The scanning head of a medical arm hangs on a lockable ball joint. Design the ball with its stem; we build 150 a year.

Heights are from the ball's centre. Two bronze seats for a 40 mm ball clamp it, at z −8.3 to −3.8 and 7.5 to 12.5, with up to 2.5 kN. It must tilt 45° to any side. A ring round the joint limits the spin: it turns with the ball and carries a 4 mm pin that points at the centre from +y at z = 0 and ends 16.3 mm from it. The ball has to take the pin along at any tilt.

Below, the head's hub starts at z = −59 with a 14 mm reamed bore, 34 mm deep. An M5 screw comes through the hub's side from +y at z = −74 and secures the head. With a friction of 0.15 on the seats, the lock slips at 37 N m at the latest. Disinfectant gets everywhere.

Both seats should bear all round at every tilt, so the ball stays a whole sphere with no stub on top for the spin stop. Only a 4 mm flat is left there from turning.

A groove on the +y side takes the pin instead. It is 4.5 mm wide and 4 mm deep, which leaves 0.3 mm under the pin's tip, and runs 46° up and down at full depth, for 45° of tilt. Leaning the other way just turns the ball about the pin. With the ball upright, the groove costs each seat only 4.5 mm of its circumference; when the ball leans 45° about the pin, the groove crosses the seats aslant and costs up to 9 mm.

Ball and stem are one piece of stainless 303, turned and polished, since disinfectant would creep into a joint. The stem is 13.96 mm thick and ends at z = −92, 1 mm short of the bore's floor. At its root 37 N m over 267 mm³ give 139 MPa, and 303 yields at 190 MPa or more. An M5 thread runs straight across it at z = −74. A small centre hole in the end supports it while turning.

The part in FreeCAD (millimetres):

```python
"""Ball. A whole sphere, so that both seats bear all round at any tilt; the spin ring's pin runs in its groove."""

import math
import FreeCAD as App
import Part
from FreeCAD import Vector

BALL_TILT = 45
BALL_R, STEM_D = 20, 14
STEM_END = -92
CROSS_SCREW_Z = -74
SPIN_PIN = (4, 6)
BALL_GROOVE_R = 16
BALL_GROOVE_END = 10
BALL_FLAT = 4


def polar(r, angle):
    return r * math.cos(math.radians(angle)), r * math.sin(math.radians(angle))


def on_ball(z, r=BALL_R):
    return math.sqrt(r * r - z * z), z


CENTRE_HOLE = 3
BALL_GROOVE_W = SPIN_PIN[0] + 0.5
BALL_GROOVE_ARC = BALL_TILT + 1
BALL_TOP = on_ball(BALL_FLAT / 2)[0]

# Ball and stem, with the centre hole in the stem's end
stem_r = STEM_D / 2 - 0.02
neck = Vector(stem_r, 0, -on_ball(stem_r)[0])
flat = Vector(BALL_FLAT / 2, 0, BALL_TOP)
outline = Part.makePolygon([
    flat,
    Vector(0, 0, BALL_TOP),
    Vector(0, 0, STEM_END + 0.866 * CENTRE_HOLE),
    Vector(CENTRE_HOLE / 2, 0, STEM_END),
    Vector(STEM_D / 2 - 0.52, 0, STEM_END),
    Vector(stem_r, 0, STEM_END + 0.5),
    neck,
])
bulge = Part.Arc(neck, Vector(BALL_R, 0, 0), flat).toShape()
profile = Part.Face(Part.Wire(outline.Edges + [bulge]))
ball = profile.revolve(Vector(0, 0, 0), Vector(0, 0, 1), 360)


# Groove for the spin ring's pin, with round ends
def groove_point(r, angle):
    return Vector(-BALL_GROOVE_W / 2, *polar(r, angle))


def groove_tip(angle, out):
    return groove_point(BALL_GROOVE_R + BALL_GROOVE_END, angle) + Vector(0, *polar(BALL_GROOVE_END, out))


outer_r = BALL_GROOVE_R + 2 * BALL_GROOVE_END
inner_low = groove_point(BALL_GROOVE_R, -BALL_GROOVE_ARC)
inner_high = groove_point(BALL_GROOVE_R, BALL_GROOVE_ARC)
outer_low = groove_point(outer_r, -BALL_GROOVE_ARC)
outer_high = groove_point(outer_r, BALL_GROOVE_ARC)
slot = Part.Wire([
    Part.Arc(inner_low, groove_point(BALL_GROOVE_R, 0), inner_high).toShape(),
    Part.Arc(inner_high, groove_tip(BALL_GROOVE_ARC, BALL_GROOVE_ARC + 90), outer_high).toShape(),
    Part.Arc(outer_high, groove_point(outer_r, 0), outer_low).toShape(),
    Part.Arc(outer_low, groove_tip(-BALL_GROOVE_ARC, -BALL_GROOVE_ARC - 90), inner_low).toShape(),
])
groove = Part.Face(slot).extrude(Vector(BALL_GROOVE_W, 0, 0))

# M5 cross screw, right through the stem; the thread is plain, at the major diameter
cross_hole = Part.makeCylinder(5 / 2, STEM_D + 2, Vector(0, STEM_D / 2 + 1, CROSS_SCREW_Z), Vector(0, -1, 0))

result = ball.cut(groove).cut(cross_hole)
Part.show(result)
```
